This part closes the underside of the robot's force sensor, carries the tool, and saves the sensor from overload. Zero is the sensor's lower face, down is negative, in mm.

The sensing hub, 24 across, has four M4 threads on 15 at 45° and two 4 mm pin holes on 17 along X. Flush with it lies the fixed ring, 48 inside and 64.4 outside, stepping up to 66 from 3 above. All load must go through the hub, up to 400 N and 8 N m. At about 15 N m or 2.5 kN, where the hub has moved roughly 0.1, the ring should take over. A soft band, 6 wide and 0.9 thick, seals the joint from outside.

The tool side takes the screws and pin of ISO 9409-1-50-4-M6: four M6 on 50 at 45°, and a 6 mm pin at radius 25 on +X. The tool is centred by a 31.5 bore, where the standard gives it a spigot. Annual quantity 500.

The cover has to touch the hub and nothing else until an overload. So its top has a 24 mm land for the hub, and the rest is turned 0.1 mm lower. That gap closes against the ring when a push from below or a tilt has moved the hub too far. A pull or a twist doesn't close it, so against those the sensor has no stop. There the robot's controller must guard it, and halt the arm as soon as the sensor reads more than 400 N of pull or 8 N m of twist. Land and step are cut in one turning operation, which keeps such a small gap true.

I choose 7075-T6 for strong threads at little weight: the tool hangs on M6 threads 9 mm deep in a 13 mm disc.

The disc is 66 mm across, with a rebate of 64.4 mm over its top 3 mm. Together with the ring's step it makes a 6 mm groove for the band.

Below, a pilot 5 mm long centres the tool. The four M4 heads are sunk into it, on 9 mm of metal, so they don't disturb the tool's seat.

The part in CadQuery (millimetres):

```python
"""Sensor cover."""

import cadquery as cq

PLAY = 0.04  # of a pilot in its seat
TIGHT = 0.02
PITCH = 1  # M6
CLEAR = 4.5
SINK = 8

SENSOR_D = 66
HUB_D = 24
HUB_PCD = 15
HUB_PINS_PCD = 17
OVERLOAD_GAP = 0.1
SEAL_D = 64.4
SEAL_LAP = 3
SENSOR_COVER_H, TOOL_PCD, TOOL_PILOT, TOOL_PIN = 13, 50, 31.5, 6  # the sensor's tool face has the sizes of ISO 9409-1-50-4-M6

SENSOR_COVER_END, SENSOR_COVER_GRIP = -SENSOR_COVER_H - 5, 9
CHAMFER = 0.3

hub_r, seal_r, sensor_r, pilot_r = HUB_D / 2, SEAL_D / 2, SENSOR_D / 2, (TOOL_PILOT - PLAY) / 2


def bores(d, z, depth, pcd, count, start=0):
    """Cylinders on a pitch circle, from z upwards, or downwards if depth is negative."""
    return (
        cq.Workplane("XY", origin=(0, 0, z))
        .polarArray(pcd / 2, start, 360, count)
        .circle(d / 2)
        .extrude(depth)
    )


cover = (
    cq.Workplane("XZ")
    .polyline([
        (0, 0),
        (hub_r, 0),
        (hub_r, -OVERLOAD_GAP),
        (seal_r - CHAMFER, -OVERLOAD_GAP),
        (seal_r, -OVERLOAD_GAP - CHAMFER),
        (seal_r, -SEAL_LAP),
        (sensor_r - CHAMFER, -SEAL_LAP),
        (sensor_r, -SEAL_LAP - CHAMFER),
        (sensor_r, -SENSOR_COVER_H + CHAMFER),
        (sensor_r - CHAMFER, -SENSOR_COVER_H),
        (pilot_r, -SENSOR_COVER_H),
        (pilot_r, SENSOR_COVER_END + CHAMFER),
        (pilot_r - CHAMFER, SENSOR_COVER_END),
        (0, SENSOR_COVER_END),
    ])
    .close()
    .revolve(360, (0, 0, 0), (0, 1, 0))
)

# head seats and hub screws
cover = cover.cut(bores(SINK, SENSOR_COVER_END, -SENSOR_COVER_END - SENSOR_COVER_GRIP, HUB_PCD, 4, 45))
cover = cover.cut(bores(CLEAR, -SENSOR_COVER_GRIP, SENSOR_COVER_GRIP + 0.5, HUB_PCD, 4, 45))

# hub pins, reamed over a deeper pilot
cover = cover.cut(bores(4 - TIGHT, 0, -7, HUB_PINS_PCD, 2))
cover = cover.cut(bores(3.8, 0, -8, HUB_PINS_PCD, 2))

# tool pin, reamed over a deeper pilot
cover = cover.cut(bores(TOOL_PIN - TIGHT, -SENSOR_COVER_H, 8, TOOL_PCD, 1))
cover = cover.cut(bores(5.8, -SENSOR_COVER_H, 9, TOOL_PCD, 1))

# tool screws, tapped M6
cover = cover.cut(bores(6, -SENSOR_COVER_H, 9, TOOL_PCD, 4, 45))
cover = cover.cut(bores(6 - PITCH, -SENSOR_COVER_H, 9 + 2 * PITCH, TOOL_PCD, 4, 45))

result = cover
```
